The touch screen of an indoor carrier stands on a hollow sheet-steel mast. This part spreads the mast's load into the deck.

Datum: the centre of four M6 screw positions, 34 mm apart fore and aft and 206 mm across.
- At each position the part rests on a steel sleeve 16 mm across, which stands 0.3 mm above the plastic deck. The screws go in from above.
- The mast is a box 172 mm wide and 54 mm deep, of 1.5 mm steel. Its middle is 23 mm ahead of the datum.
- A cable plug 28 mm across comes up through the deck, 16 mm ahead of the datum.
- People push and lean on the screen: 100 N fore or aft, 770 mm up.
- The deck's edge is bowed: it lies 66 mm ahead of the datum in the middle, and 62 mm ahead at 118 mm to either side. Crates slide nearby, so nothing may stand up beside the mast.
- Needed: 200 a year.

The push gives 100 N x 0.77 m = 77 N m, and the screw rows are only 34 mm apart. Each screw therefore pulls or presses with 77 / 0.034 / 2 = 1130 N, 17 mm outside the mast's wall. In a 6 mm plate that makes about 100 MPa beside the wall, well under the yield of S235, which also welds to the mast.

The plate is flat, 82 x 236 mm with 10 mm corners, laser cut and powder coated. It reaches 1 mm past the mast's front, and far enough back and sideways to hold the screws. Their heads are countersunk, so crates have nothing to catch on but the plate's own edge.

The cable hole is 38 mm, centred 2 mm ahead of the plug. Centred on the plug, it would cut under the mast's rear wall, where the weld runs. The plug still has 3 mm to spare at its tightest side.

The part in build123d (millimetres):

```python
"""Mast foot; x is forward, z up. The origin is the middle of the plate's underside, 10 mm ahead of the brief's datum.
The constants that end in _X count from the carrier's middle, where the datum lies at 369."""

from build123d import *

CLEAR = {3: 3.4, 4: 4.5, 5: 5.5, 6: 6.6, 8: 9}  # ISO 273 clearance holes
CSK_D = {4: 9.1, 6: 13.6}  # countersinks for ISO 10642 heads
DECK_HOLES = (44, 34)
FOOT, FOOT_R, FOOT_X = (82, 236, 6), 10, 379
MAST_SCREW_Y, MAST_SPACER_X = 103, 369
CABLE_HOLE_X = 385
FOOT_HOLE_D = 38
HANGING = (Align.CENTER, Align.CENTER, Align.MAX)
SIDES = (1, -1)


def grid(size, at=(0, 0)):
    """The four corners of a hole pattern."""
    return [(at[0] + i * size[0] / 2, at[1] + j * size[1] / 2) for i in SIDES for j in SIDES]


MAST_SCREWS = grid((DECK_HOLES[1], 2 * MAST_SCREW_Y), (MAST_SPACER_X, 0))


def through(d, places, plane=Plane.XY, depth=None):
    """Holes in the piece that is being built: right through, or so deep below the plane."""
    with Locations(*[plane * Pos(x, y) for x, y in places]):
        Cylinder(d / 2, depth or 2000, align=HANGING if depth else Align.CENTER, mode=Mode.SUBTRACT)


def pane(size, r):
    with BuildPart() as part:
        with BuildSketch():
            RectangleRounded(*size[:2], r)
        extrude(amount=size[2])
    return part.part


with BuildPart() as foot:
    add(pane(FOOT, FOOT_R))
    with Locations(*[(x - FOOT_X, y, FOOT[2]) for x, y in MAST_SCREWS]):
        CounterSinkHole(CLEAR[6] / 2, CSK_D[6] / 2, counter_sink_angle=90)
    through(FOOT_HOLE_D, [(CABLE_HOLE_X + 2 - FOOT_X, 0)])

result = foot.part
```
